- Table on which a painted 600 x 600 mm panel lies while screws are driven; 60 a year.
- Datum: panel centre, y to the rear.
- Nine legs at x 0, ±294.5 and y 0, ±310. Each has two M6 screws from above, ±14 mm in x.
- Two pushers at the front edge, x ±122; two at the right edge, y −75 and 200. Each hangs below on M3 screws, ±17 mm along the edge, 33 and 63 mm in.
- Each pusher's jaw, 33 wide and 8 thick, rises past the table. Its face moves from 12 mm outside the panel's edge to 8 mm inside.
- M5 screws for stops: x −225 and 40 at y 310; x −310 at y −135, −95, 210 and 250.
- Moving parts pass at x ±327.
- A hand may lean on it with 150 N.

A painted panel slides on this surface all day, so it is phenolic laminate, which is hard-wearing but gentler than metal. It is routed in one piece and takes threads directly.

The 16 mm thickness serves the load and the screws. Over the 294.5 mm between the front legs, 150 N on a 100 mm edge strip, cut to 59 mm by a pusher's notch, gives 4.4 MPa. The M6 heads and washers sink into 8 mm counterbores, clear of the panel, and the pushers' M3 threads are 9 mm deep without breaking through.

At 644 mm wide it keeps 5 mm from the passing parts. Four edge notches let the jaws through, each reaching 11 mm in under the panel: 8 mm of travel and 3 mm of room.

The model, in CadQuery:

```python
"""Fixture top. The panel's centre is at x = 0, y = 460; the table's underside is z = 0."""

import cadquery as cq

PITCH = {3: 0.5, 4: 0.7, 5: 0.8, 6: 1, 8: 1.25, 16: 2}
CLEAR = {3: 3.4, 4: 4.5, 5: 5.5, 6: 6.6, 8: 9}
WORK = 600
WORK_FRONT = 160
TABLE_HALF, TABLE_Y, TABLE_Z = 322, (130, 790), (880, 896)
LEG_W, LEG_D, LEG_HOLES, LEG_SINK = 55, 40, 28, 8
REAR_STOP = (-240, 55)
SIDE_STOP = 70
SIDE_STOP_Y = (345, 690)
STOP_W = 20
PUSHER_X = 122
PUSHER_Y = (385, 660)
PUSHER_NOTCH = (-19, 52)
PUSHER_SPARE = 8
PUSHER_SCREWS = (33, 63)


def pair(v, about=0):
    return about - v, about + v


def mid(span):
    return (span[0] + span[-1]) / 2


def tapped(points, size, depth):
    """Blind threads, drilled two and a half pitches deeper."""
    thread = cq.Workplane("XY").pushPoints(points).circle(size / 2).extrude(depth)
    drill = cq.Workplane("XY").pushPoints(points).circle((size - PITCH[size]) / 2).extrude(depth + 2.5 * PITCH[size])
    return thread.union(drill)


def leg_screws():
    leg_x = TABLE_HALF - LEG_W / 2
    leg_y = (TABLE_Y[0] + LEG_D / 2, mid(TABLE_Y), TABLE_Y[1] - LEG_D / 2)
    return [(x, y) for about in (-leg_x, 0, leg_x) for x in pair(LEG_HOLES / 2, about) for y in leg_y]


def pusher_places():
    """On the work's edge, with y pointing in under it."""
    front = [cq.Location((x, WORK_FRONT, 0)) for x in pair(PUSHER_X)]
    side = [cq.Location((WORK / 2, y, 0), (0, 0, 1), 90) for y in PUSHER_Y]
    return front + side


def stop_screws():
    rear_x = pair((REAR_STOP[1] - REAR_STOP[0]) / 2 - 15, mid(REAR_STOP))
    rear = [(x, WORK_FRONT + WORK + STOP_W / 2) for x in rear_x]
    side = [(-(WORK + STOP_W) / 2, y) for about in SIDE_STOP_Y for y in pair(SIDE_STOP / 2 - 15, about)]
    return rear + side


t = TABLE_Z[1] - TABLE_Z[0]

top = (
    cq.Workplane("XY", origin=(0, mid(TABLE_Y), 0))
    .box(2 * TABLE_HALF, TABLE_Y[1] - TABLE_Y[0], t, centered=(True, True, False))
    .edges("|Z")
    .fillet(2)
    .faces(">Z")
    .workplane(origin=(0, 0, t))
    .pushPoints(leg_screws())
    .cboreHole(CLEAR[6], 13, LEG_SINK)
)

notch = (
    cq.Workplane("XY", origin=(PUSHER_NOTCH[0], -50, 0))
    .box(PUSHER_NOTCH[1] - PUSHER_NOTCH[0], PUSHER_SPARE + 3 + 50, t, centered=False)
    .edges("|Z")
    .fillet(6)
)
screws = tapped([(x, y) for x in pair(17) for y in PUSHER_SCREWS], 3, 9)
pusher = notch.union(screws)
for place in pusher_places():
    top = top.cut(cq.Workplane(obj=pusher.val().moved(place)))

result = (
    top.faces(">Z")
    .workplane(origin=(0, 0, t))
    .pushPoints(stop_screws())
    .hole(5)
)
```
